- Lower half of a slide-out battery pack that also forms the underside of a quadcopter's tail.
- Datum: craft centre on the floor; x rearwards, z up.
- Cell: pouch, 44 x 18 x 8 mm, front at x = -13.4, underside at z = 5.6. It needs 0.9 mm above it to swell.
- Plug: 6 x 3.2 mm, centred at z = 12.85, with a 4.6 mm neck and side grooves 1.05 mm wide starting at x = -17. It takes the connector's push and pull.
- Bay: side guides 21.6 mm apart, floor at z = 4.45. The pack enters blind from the rear.
- A lid closes the trough; a tail cover sits on the tail's rim at z = 18.
- Behind a joint that leans from x = 28.1 at z = 18 to x = 29 at the floor, the outside continues the body's given skin to x = 35.3.
- 30,000 a year.

Two shapes meet in this part: a plain trough for the cell and a piece of the body's skin. I mould them as one in ABS, which matches the body and can be cemented to lid and cover.

The trough is 21.2 mm wide, so it runs between the guides with 0.2 mm a side. Its walls and floor are 0.9 mm thick, which puts the underside at z = 4.7, 0.25 mm above the bay's floor. The rim at z = 14.5 leaves the cell its swelling room. Sides and floor taper at 30° over the front 1.8 mm, so the pack finds its way in.

The front wall has a notch 4.7 mm wide at its foot. The plug's grooves drop over its edges, so the wall and not the leads takes the connector's force. A cross rib 0.2 mm ahead of the cell keeps it off the plug. The tail has a 1 mm wall, and its front edge follows the joint's lean, which also lets the mould halves part there.

The model, in build123d:

```python
"""Battery tray."""

import math
from bisect import bisect
from functools import cache
from itertools import accumulate
from build123d import *

ROTOR = 39.5                                     # rotor axes from both centre lines
ARM_REACH = ROTOR * math.sqrt(2)
SEAM = 18                                        # height of the seam between the shells
WALL = 1
RIB = 0.9
DRAFT = 0.75
SHUT_OFF = 3                                     # lean of the faces where the mould's halves shut on each other
SHUT_SLOPE = math.tan(math.radians(SHUT_OFF))
PLAY = 0.2
NEAR = 0.05
NOSE_PLAN = [(-35.3, 0, -33.3, 0), (-35.3, 4, -33.3, 3), (-35.3, 7.3, -33.2, 5.4), (-35.1, 9.1, -32.9, 6.5), (-34, 10.6, -32.1, 7.3), (-31.2, 12.1, -29.8, 8.2), (-27.6, 13.1, -26, 9.3)]
NOTCH_PLAN = [(25.1, 13.9, 22.4, 11.3), (23.9, 16, 20.5, 15.4), (24.5, 18.4, 21.7, 19.4)]
WAIST_PLAN = [(17.9, 24.3, 19.9, 22.2), (14.2, 21, 15.6, 18.2), (10.4, 18.4, 11, 14.7), (6, 16.7, 5.9, 12.6)]
WAIST = (0, 16.2, 0, 12)
TAIL_PLAN = [(28, 12.8, 26.5, 9.3), (31.5, 11.8, 30, 8.5), (33.7, 10.1, 31.8, 7.3), (34.8, 7.2, 32.7, 5.3), (35.2, 3.6, 33, 2.7), (35.3, 0, 33.1, 0)]
ARM_PLAN = [(-21, 4.35, 1.6), (-16, 4.4, 1.6), (-11.5, 4.75, 2), (-7.5, 5.5, 2.9), (-4.3, 6.6, 4.1), (-1.8, 7.4, 5)]   # along the arm; half widths at seam and crown
POD_R = 7.7
POD_CROWN_R = 5.4
BACK = dict(keel=[(-52, 21), (-36, 22.8), (-28, 24), (-16, 24.9), (0, 25.3), (16, 24.9), (28, 24), (36, 22.9), (52, 21)],
            arms=[(0, 21.4), (14, 21.4), (22, 21.6), (30, 22.1), (40, 22.4), (52, 22.4)],
            share=[(0, 1), (5, 0.96), (9, 0.83), (12, 0.6), (15, 0.29), (18, 0.1), (22, 0.01), (26, 0), (32, 0), (52, 0)],
            shoulder=[(0, 0), (0.03, 0.2), (0.1, 0.41), (0.24, 0.62), (0.45, 0.8), (0.71, 0.94), (1, 1.04)])
BELLY = dict(keel=[(-52, 9), (-36, 5.6), (-28, 4.1), (-20, 3.4), (-12, 3.3), (0, 3.3), (14, 3.3), (28, 3.3), (36, 3.5), (52, 4.4)],
             arms=[(0, 14.2), (26, 14.2), (52, 14.2)],
             share=[(0, 1), (4, 1), (8, 0.99), (11, 0.92), (14, 0.64), (17, 0.33), (20.5, 0.11), (25, 0.01), (32, 0), (52, 0)],
             shoulder=[(0, 0), (0.04, 0.25), (0.09, 0.49), (0.18, 0.71), (0.36, 0.89), (0.65, 0.98), (1, 1.03)])
TAIL_X = 28.1
CELL_W = 18
CELL_T = 8
CELL_X = -13.4
CELL_Z = 5.6
CELL_SWELL = 0.9                                                                    # room over the cell
TRAY_X, TRAY_W, TRAY_Z, TRAY_TOP, TRAY_R = -17, 21.2, CELL_Z - RIB, CELL_Z + CELL_T + CELL_SWELL, 2.9
RIM_END = TAIL_X + (SEAM - TRAY_TOP) * SHUT_SLOPE                                   # where the tray's rim meets the tail
TRAY_NOSE, NOSE_SLOPE = 1.8, math.tan(math.radians(30))                             # the pack's lead-in
PLUG_H = 3.2
PLUG_NECK = 4.6
PLUG_Z = TRAY_TOP - PLUG_H / 2 - 0.05
SUB = Mode.SUBTRACT


def rib(x0, x1, width, root, tip, mode=Mode.ADD, draft=DRAFT):
    """A drafted block along Z, of these sizes at its tip."""
    grow = 2 * abs(tip - root) * math.tan(math.radians(draft))
    ends = [Wire.make_rect(abs(x1 - x0) + more, width + more, Plane(((x0 + x1) / 2, 0, z))) for more, z in ((grow, root), (0, tip))]
    add(Solid.make_loft(ends, ruled=True), mode=mode)


def curve(rows):
    """The natural cubic spline through rows (u, value), as a function of u."""
    us, vs = zip(*rows)
    steps = [b - a for a, b in zip(us, us[1:])]
    slopes = [(b - a) / h for a, b, h in zip(vs, vs[1:], steps)]
    bends = [0.0] * len(us)
    for _ in range(30):
        for k in range(1, len(us) - 1):
            bends[k] = (6 * (slopes[k] - slopes[k - 1]) - steps[k - 1] * bends[k - 1] - steps[k] * bends[k + 1]) / (2 * (steps[k - 1] + steps[k]))

    def value(u):
        k = min(max(bisect(us, u) - 1, 0), len(steps) - 1)
        a, b = u - us[k], us[k + 1] - u
        return vs[k] + slopes[k] * a - a * b * ((steps[k] + b) * bends[k] + (steps[k] + a) * bends[k + 1]) / (6 * steps[k])
    return value


def arm(angle, x=0, y=0, z=0):
    """A place in an arm's own frame."""
    return Rot(0, 0, angle) * Pos(ARM_REACH + x, y, z)


@cache
def crown(side):
    """Height of the back (side 1) or of the belly (side -1) over x, y."""
    table = BACK if side > 0 else BELLY
    across = lambda rows: curve([(-y, v) for y, v in rows[:0:-1]] + rows)
    keel, limbs, share = curve(table["keel"]), across(table["arms"]), across(table["share"])
    return lambda x, y: limbs(y) + (keel(x) - limbs(y)) * share(y)


def under_crown(side, x, y, depth):
    """The point that lies `depth` inside the crown, square to it."""
    z, e = crown(side), 0.01
    normal = Vector((z(x - e, y) - z(x + e, y)) / (2 * e), (z(x, y - e) - z(x, y + e)) / (2 * e), 1).normalized()
    return Vector(x, y, z(x, y)) - normal * side * depth


@cache
def plan():
    """Seam line and crown line all round, as four splines of one parameter, and the stations on them."""
    def row(x, y, xc, yc):
        a, b = arm(45, x, y).position, arm(45, xc, yc).position
        return a.X, a.Y, b.X, b.Y
    flank = lambda way: [row(x, way * seam, x, way * top) for x, seam, top in ARM_PLAN]
    pod = [row(*(r * f(math.radians(a)) for r in (POD_R, POD_CROWN_R) for f in (math.cos, math.sin))) for a in range(-81, 82, 27)]
    rear = NOTCH_PLAN + flank(-1) + pod + flank(1)[::-1] + WAIST_PLAN
    half = NOSE_PLAN + [(-x, y, -xc, yc) for x, y, xc, yc in rear] + [WAIST] + rear[::-1] + TAIL_PLAN
    rows = half + [(x, -y, xc, -yc) for x, y, xc, yc in half[-2:0:-1]]
    laps = rows * 3
    us = [0, *accumulate((math.dist(a[:2], b[:2]) + math.dist(a[2:], b[2:])) / 2 for a, b in zip(laps, laps[1:]))]
    return [curve(list(zip(us, column))) for column in zip(*laps)], us[len(rows):2 * len(rows) + 1]


def arch(points, foot, stations):
    """A spline through the points, closed by three lines at the height `foot`."""
    feet = [Vector(p.X, p.Y, foot) for p in (points[-1], points[0])]
    return Wire([Edge.make_spline(points, parameters=list(stations)), *Wire.make_polygon([points[-1], *feet, points[0]], close=False).edges()])


@cache
def skin(side, depth=0):
    """Fuselage, arms and pods above (side 1) or below (side -1) the seam: a lofted shoulder under a lofted crown.
    With depth, the room that lies so far inside."""
    lines, knots = plan()
    shoulder = (BACK if side > 0 else BELLY)["shoulder"]
    inward, rise = (curve(list(enumerate(column))) for column in zip(*shoulder))

    def outer(u, v):
        x, y, xc, yc = (line(u) for line in lines)
        x, y = x + (xc - x) * inward(v), y + (yc - y) * inward(v)
        return Vector(x, y, SEAM + (crown(side)(x, y) - SEAM) * rise(v))

    def point(u, v, e=0.01):
        normal = (outer(u, v + e) - outer(u, v - e)).cross(outer(u + e, v) - outer(u - e, v)).normalized()
        inside = outer(u, v) - normal * side * depth
        return inside if v else Vector(inside.X, inside.Y, SEAM)

    ring = lambda points: Wire([Edge.make_spline(points, periodic=True, parameters=knots)])
    nets = [[point(u, v) for u in knots[:-1]] for v in range(len(shoulder))]
    rings, lid = [ring(net) for net in nets], ring([Vector(p.X, p.Y, SEAM + side * 17) for p in nets[-1]])
    bands = [rings[:3], rings[2:]] if depth and side < 0 else [rings]    # inside the belly: side wall, then bilge
    flanks = Solid(Shell([*(face for band in bands for face in Shell.make_loft(band).faces()), *Shell.make_loft([rings[-1], lid], ruled=True).faces(), Face(lid), Face(rings[0])])).fix()
    ys = [k * 2.5 for k in range(-20, 21)]
    sections = [arch([Vector(x, p.Y, p.Z) for p in (under_crown(side, x, y, depth) for y in ys)], SEAM - side * 8, ys) for x in range(-50, 51, 5)]
    return (flanks & Solid.make_loft(sections)).solid()


def hollow(outer, room):
    """The wall between a body and the room inside it; both stand on the seam."""
    on_seam = lambda face: face.geom_type == GeomType.PLANE and all(abs(v.Z - SEAM) < 0.001 for v in face.vertices())
    rim = Compound(outer.faces().filter_by(on_seam)).cut(*room.faces().filter_by(on_seam))
    return Solid(Shell([*(face for body in (outer, room) for face in body.faces() if not on_seam(face)), *rim.faces()])).fix()


@cache
def tail_zone_below(gap):
    """The zone below the seam where the body's skin belongs to the battery pack, and `gap` more at its front; its faces lean."""
    with BuildPart() as zone:
        rib(TAIL_X - gap + SEAM * SHUT_SLOPE, 45, 32, SEAM + 2, 0, draft=SHUT_OFF)
    return zone.part


def trough(x0, x1, width, floor, top, corner, nose=0):
    """A drafted, round-bottomed length along X, `width` wide at the tray's top. Sides and floor taper over `nose` at its front."""
    lean = lambda z: (z - TRAY_TOP) * math.tan(math.radians(DRAFT))
    with BuildPart() as length:
        for x, inset in ([(x0, nose * NOSE_SLOPE)] if nose else []) + [(x0 + nose, 0), (x1, 0)]:
            with BuildSketch(Plane.YZ.offset(x)) as section:
                low, high = (width / 2 - inset + lean(z) for z in (floor + inset, top))
                Polygon((-low, floor + inset), (low, floor + inset), (high, top), (-high, top), align=None)
                fillet(section.vertices().group_by(Axis.Y)[0], corner - inset)
        loft(ruled=True)
        split(bisect_by=Plane((x0, 0, top), z_dir=(1, 0, math.tan(math.radians(DRAFT)))).offset(0.01))
    return length.part


@cache
def tray_openings():
    """The room over the tray's rim, and the notch for the plug."""
    with BuildPart() as openings:
        rib(TRAY_X - 1, RIM_END + 1, TRAY_W + 2 * NEAR, SEAM + 1, TRAY_TOP, draft=SHUT_OFF)
        split(bisect_by=Plane((RIM_END, 0, TRAY_TOP), z_dir=(-1, 0, math.tan(math.radians(DRAFT)))))
        rib(TRAY_X - 0.5, TRAY_X + 1.5, PLUG_NECK + 0.1, TRAY_TOP, TRAY_TOP - PLUG_H - 0.1, draft=SHUT_OFF)
    return openings.part


@cache
def make_battery_tray():
    with BuildPart() as tray:
        add(hollow(skin(-1) & tail_zone_below(0), skin(-1, WALL) & tail_zone_below(-WALL)))
        add(trough(TRAY_X, TAIL_X + WALL, TRAY_W, TRAY_Z, TRAY_TOP, TRAY_R, TRAY_NOSE))
        add(trough(TRAY_X + RIB - NEAR, TAIL_X + 2 * WALL, TRAY_W - 2 * RIB, CELL_Z, SEAM + 1, TRAY_R - RIB + 0.2, TRAY_NOSE - 0.6), mode=SUB)
        rib(CELL_X - PLAY - RIB, CELL_X - PLAY, CELL_W - 5, CELL_Z - RIB / 2, PLUG_Z - 2)   # the cell's front stop
        add(tray_openings(), mode=SUB)
    return tray.part


result = make_battery_tray()
```
